This part is both the frame and the track of a small belt driven slide. Heights are from its mounting face, widths from its vertical centre plane.

- It bolts down with M5 on two cross-members, 40 mm wide at 460 mm centres, and bears on their full width.
- Four wheels, two a side, turn on vertical axles 20.3 mm from the centre plane. Their middle is at height 50 mm. Each is 24 mm across with a 6 mm flat tread and 45° flanks.
- A 6 mm wide belt runs on the centre plane. Its upper run lies between heights 59.5 and 60.9 mm, its return between 39.1 and 42.5 mm.
- End plates bolt flat against one side, 10 mm from the centre plane, with M5 slot nuts at height 50 mm. The nuts have 6 mm necks and 10 mm wide bodies.
- The carriage's underside passes at 62.5 mm.

It carries 50 N from the carriage and up to 128 N of belt pull at one end. We need 400 a year, and other lengths will follow.

The cross-members fix the length: 460 + 40 = 500 mm. Since other lengths will follow, I saw it from anodised V-Slot 20 × 60 bar in 6063-T6; the common T5 would also serve.

On edge, its top side slots sit at height 50 mm, where the wheels and slot nuts need them. Each slot opens 9.2 mm wide and narrows at 90° to a 6.2 mm throat. The V's flanks guide the wheels, and the throat guides the nuts' 6 mm necks. The lips are 1.8 mm thick, with an 11 mm wide chamber behind them for the nuts.

The upper hollow is 16.4 mm wide and 12.2 mm high, centred at height 40 mm, so the return run passes freely. The upper run's teeth dip into the top groove and clear its flanks by 0.8 mm. The slot underneath takes M5 slot nuts for the mounting screws. Three 4.2 mm core holes run the full length, at M5 tapping size.

CAD program (CadQuery, mm):

```python
"""Rail."""

import math
import cadquery as cq

RAIL_L = 500
CELL = 20  # slot pitch, and the rail's width
CELLS = 3
RAIL_H = CELLS * CELL
RAIL_R = 1.5
V_MOUTH, THROAT, LIP = 9.2, 6.2, 1.8  # the V-Slot groove: its 90 degree V is the wheels' track, and its throat guides the slot nuts
CHAMBER_W, CORE_W, WEB = 11, 7.8, 1.5
CORE_HOLE = 4.2  # M5 core size
SCRIBE = 0.25  # drilling guide in each slot's floor
DIE_R = 0.4


def mirrored(half):
    """A closed outline from its half with x > 0."""
    return [*half, *[(-x, y) for x, y in reversed(half) if x], half[0]]


def place(point, turn=0):
    """A location in the section, x across and y up."""
    return cq.Location(cq.Vector(*point), cq.Vector(0, 0, 1), turn)


face, floor, skew = CELL / 2, CORE_W / 2, WEB / math.sqrt(2)
inside, wide = face - LIP, CHAMBER_W / 2
slot_half = [(V_MOUTH / 2 + 1, face + 1), (THROAT / 2, face - (V_MOUTH - THROAT) / 2), (THROAT / 2, inside),
             (wide, inside), (wide, wide + skew), (floor - skew, floor), (SCRIBE, floor), (0, floor - SCRIBE)]
waist = face - wide - LIP
hollow_quarter = [(floor - skew, face - floor), (face - waist - skew, waist), (inside, waist)]

slot = (
    cq.Sketch()
    .polygon(mirrored(slot_half))
    .vertices()
    .filter(lambda v: 1 < abs(v.X) and v.Y < inside + 0.01 and not math.isclose(abs(v.X), THROAT / 2, abs_tol=1e-6))
    .fillet(DIE_R)
    .reset()
)
hollow = (
    cq.Sketch()
    .polygon(mirrored([*hollow_quarter, *[(x, -y) for x, y in reversed(hollow_quarter)]]))
    .vertices()
    .fillet(DIE_R)
    .reset()
)

cores = [(0, CELL * (k + 0.5)) for k in range(CELLS)]
slot_places = [place(core, turn) for core in cores for turn in (90, -90)] + [place(cores[0], 180), place(cores[-1])]
hollow_places = [place((0, CELL * k)) for k in range(1, CELLS)]

slots = cq.Workplane("YZ").placeSketch(*[slot.moved(p) for p in slot_places]).extrude(RAIL_L / 2, both=True)
hollows = cq.Workplane("YZ").placeSketch(*[hollow.moved(p) for p in hollow_places]).extrude(RAIL_L / 2, both=True)
core_holes = cq.Workplane("YZ").pushPoints(cores).circle(CORE_HOLE / 2).extrude(RAIL_L / 2, both=True)

rail = (
    cq.Workplane("YZ")
    .moveTo(0, RAIL_H / 2)
    .rect(CELL, RAIL_H)
    .extrude(RAIL_L / 2, both=True)
    .edges("|X")
    .fillet(RAIL_R)
    .cut(slots)
    .cut(hollows)
    .cut(core_holes)
)

result = rail
```
